- Clamps the rubber blades of a floor scrubber's squeegee, so that a cleaner can change them with wet or gloved fingers and no tools.
- Runs on an M5 stainless bolt whose end stands 10 mm out of a steel clamp strip.
- Bears on that strip round a 5.5 mm square hole.
- Must turn freely: the nearest part is 11 mm from the bolt's axis.
- Finger torque about 0.5 N·m, which makes a pull of some 500 N in the bolt.
- Always wet, with detergent and grit.
- Eight to a machine, 32,000 a year.

At 32,000 a year and with a shape made for fingers, the nut is injection moulded, in nylon with 30% glass. It cannot rust on to the bolt.

Four arms, 4 mm thick and 20 mm across, give the fingers a grip and still turn inside the 11 mm radius. Their corners are rounded.

The round middle is 11 mm in diameter, which covers the corners of the square hole, 7.8 mm apart. It is 10 mm high, so the bolt's end finishes flush and every thread is used. With about half of the thread's cylinder in shear, 500 N over π × 5 × 10 × 0.5 = 79 mm² gives 6 MPa, which is little for this nylon.

The bore is cored at 4 mm, then drilled and tapped M5. This saves a core that unscrews itself from the mould.

The model, in OpenSCAD:

```openscad
// Hand nut.

$fn = 96;

body_d = 11;
body_h = 10;
wing_h = 8;
corner_r = 1.8;
taper = 1;       // draft angle, degrees
hole_d = 5;
eps = 0.01;

// Bar with rounded corners, drafted on all sides
module bar(length, width) {
    hull()
        for (x = [-1, 1], y = [-1, 1])
            translate([x * (length / 2 - corner_r), y * (width / 2 - corner_r), 0])
                cylinder(h = wing_h, r1 = corner_r, r2 = corner_r - wing_h * tan(taper));
}

module nut() {
    difference() {
        union() {
            cylinder(h = body_h, r1 = body_d / 2, r2 = body_d / 2 - body_h * tan(taper));

            // Two crossed bars form the four wings
            for (size = [[20, 4], [4, 20]])
                bar(size[0], size[1]);
        }

        // M5 thread, right through
        translate([0, 0, -eps])
            cylinder(h = body_h + 2 * eps, d = hole_d);
    }
}

nut();
```
